- Carries the slip clutch in a toy's walking gearbox. Distances run from the shaft's far end.
- Bearings: 2.1 mm plastic holes, from -0.2 to 4.1 mm and, open at its outer end, from 23.3 to 25 mm.
- Output pinion: 9.9 to 14.8 mm, bore 1.98 mm; it must turn with the shaft.
- Clutch wheel: starts at 14.8 mm, bore 2.5 mm; it slips round and slides 0.6 mm along the shaft.
- Spring: 2.6 mm inside, 3.7 mm outside. It must be held between 16.1 and 21.9 mm, where it pushes the wheel against the pinion with 12 N; this rises to 15 N as the wheel slides back at slip.
- Loads at slip: 92 mN m, 20 N across the shaft at 11.6 mm and 11 N at 16 mm.
- Greased, about 160 rpm. 100,000 a year.

The spring's length sets the slip torque, so the shaft itself fixes both ends of the clutch. It is headed from C10C wire, with the collar upset between two dies.

The body is 2 mm across and 25 mm long. A 2.4 mm step begins at 14.8 mm. The pinion is pressed up to it on a knurl, which also has to hold the spring's 15 N at slip. A plain 2 mm shaft would grip the pinion by only 0.02 mm, which moulding tolerance can use up. The knurl is therefore 2.05 mm across its 24 straight crests, rolled from 10.4 to 14.4 mm: with that 0.02 mm gone, they still grip by 0.05 mm. The slip torque passes straight from the wheel to the pinion, so the knurl only has to hold the shaft against the rub of the spring and the wheel. At a friction of 0.2, the spring's 15 N at 1.6 mm from the axis and the wheel's 11 N at 1.2 mm make about 7 mN m, or 7 N at the crests. Sunk by only half the grip, their flanks bear on 1.2 mm² in all, which is 6 MPa; acetal stands about 60. If half the grip stretches the pinion, and creep takes two thirds of the squeeze, about 150 N of it remain. At a friction of 0.2 that holds 30 N, against the spring's 15 N. The clutch wheel slides on the step with 0.1 mm of play. A collar, 4 mm across and 1.2 mm thick, stops the spring at 21.9 mm and stays 0.2 mm short of the bearing. The spring's force thus closes within the shaft and does not load the housing.

Between bearing faces 19.2 mm apart, the two side loads bend the 2 mm part by at most about 124 N mm. That is 160 MPa, or 170 MPa where the knurl's furrows leave 1.95 mm, which cold-worked low-carbon steel carries.

The model, in CadQuery:

```python
"""Walk shaft."""

import cadquery as cq

LEAD_IN = 0.3
SHAFT_D = 2
SHAFT_STEP_D = 2.4
FLANGE_TOP = 4.9
SPRING_AT = 6.2
SPRING_L = 5.8
SHAFT_COLLAR = (4, 1.2)
KNURL_D, KNURL_AT, KNURL_L, KNURL_CRESTS = 2.05, 0.5, 4, 24  # straight, under the pinion; it ends 0.4 short of the step, as room for the rolling dies
MOTOR_AT = 15.1
SHAFT_L = {"walk": 25, "turn": 17, "second": 14, "first": 10}


def lathe(profile):
    """A revolve of (r, z) points about an upright axis."""
    return cq.Workplane("XZ").polyline(profile).close().revolve(360, (0, 0), (0, 1))


def shaft_profile(drive):
    """z runs from the output pinion's free end, which lies 9.9 mm from the walk shaft's far end. A knurl, added below, holds the pinion against the step, which so sets the spring's length under the collar."""
    r, step, tip, seat, (collar_d, collar_t) = SHAFT_D / 2, SHAFT_STEP_D / 2, MOTOR_AT - SHAFT_L[drive], SPRING_AT + SPRING_L, SHAFT_COLLAR
    return [(0, tip), (r - LEAD_IN, tip), (r, tip + LEAD_IN), (r, FLANGE_TOP), (step, FLANGE_TOP), (step, seat), (collar_d / 2, seat), (collar_d / 2, seat + collar_t),
            (r, seat + collar_t), (r, MOTOR_AT - 0.2), (r - 0.2, MOTOR_AT), (0, MOTOR_AT)]


def knurl(way):
    """The knurl's crests (way 1) or furrows (way -1), as a ring of prisms."""
    rise = way * (KNURL_D - SHAFT_D) / 2
    prism = cq.Workplane("XY").polyline([(-2 * rise, -3 * rise), (rise, 0), (-2 * rise, 3 * rise)]).close().extrude(KNURL_L).val()
    return (
        cq.Workplane("XY", origin=(0, 0, KNURL_AT))
        .polarArray(SHAFT_D / 2, way * 90 / KNURL_CRESTS, 360, KNURL_CRESTS)
        .eachpoint(lambda loc: prism.moved(loc), useLocalCoordinates=True)
    )


# the knurl's crests, then the furrows that they are raised from
result = lathe(shaft_profile("walk")).union(knurl(1)).cut(knurl(-1))
```
